Background: the rear end of a machine's hollow deck, 892 mm wide and 115 mm high, is open and needs closing against fingers and dropped screws.

- The two side beams end flush. Each offers two M5 threads, 422 mm to each side of the middle, at 8 and 105 mm above the deck's underside.
- Air tubes run across the deck 15 mm inside its end. A knock of 50 N at the middle must not press the plate onto them.
- People pass behind the machine, so nothing may catch on clothing.
- Indoor factory air; 60 a year.

A flat plate of 892 x 115 mm covers the whole end, and its thickness is the real choice. Held at screws 844 mm apart, a 5 mm aluminium plate bends 50 x 844³ / (48 x 70,000 x 1,198) = 7.5 mm under the knock, half the distance to the tubes. At 3 mm it would bend 35 mm and hit them.

The thickness also suits the screws. Countersunk M5 heads leave the outside smooth, and their cones are 2.85 mm deep, which would use up almost all of a 3 mm sheet.

The plate is laser cut from 5052-H32, countersunk at its four holes, chamfered along its outside edges and anodised. It needs no fold or stiffener. Sharp corners and edges would catch on clothing, so the four corners are rounded to a radius of 1 mm and the outside edges chamfered by 0.5 mm. The radius bares 0.4 mm of the beams' square corners behind the plate, where 2 mm would bare 0.8 mm; the beams' designer is asked to break the outer corners of these ends by 0.5 mm.

The part in CadQuery (millimetres):

```python
"""Deck rear plate, drawn lying flat: x from the deck's middle, y up from its underside, z outward from the beams' ends."""

import cadquery as cq

BOTH = (-1, 1)
CLEARANCE = {3: 3.4, 4: 4.5, 5: 5.5, 6: 6.6, 8: 9}
COUNTERSINK = 2.24  # ISO 10642: head over thread
DECK_W = 892
DECK_H = 115
DECK_BEAM_W = 30
DECK_END_T = 5

DECK_PORTS = [(DECK_BEAM_W - 6, 8, 135), (DECK_BEAM_W - 6, DECK_H - 10, 225)]
DECK_END_HOLES = [(s * (DECK_W / 2 - x), z) for s in BOTH for x, z, _ in DECK_PORTS]

plate = (
    cq.Workplane("XY")
    .box(DECK_W, DECK_H, DECK_END_T, centered=(True, False, False))
    .edges("|Z")
    .fillet(1)  # a larger radius would bare more of the beams' corners
    .faces(">Z")
    .edges()
    .chamfer(0.5)  # the outside edges, which clothing brushes
    .faces(">Z")
    .workplane(origin=(0, 0, 0))
    .pushPoints(DECK_END_HOLES)
    .cskHole(CLEARANCE[5], COUNTERSINK * 5, 90)
)

result = plate
```
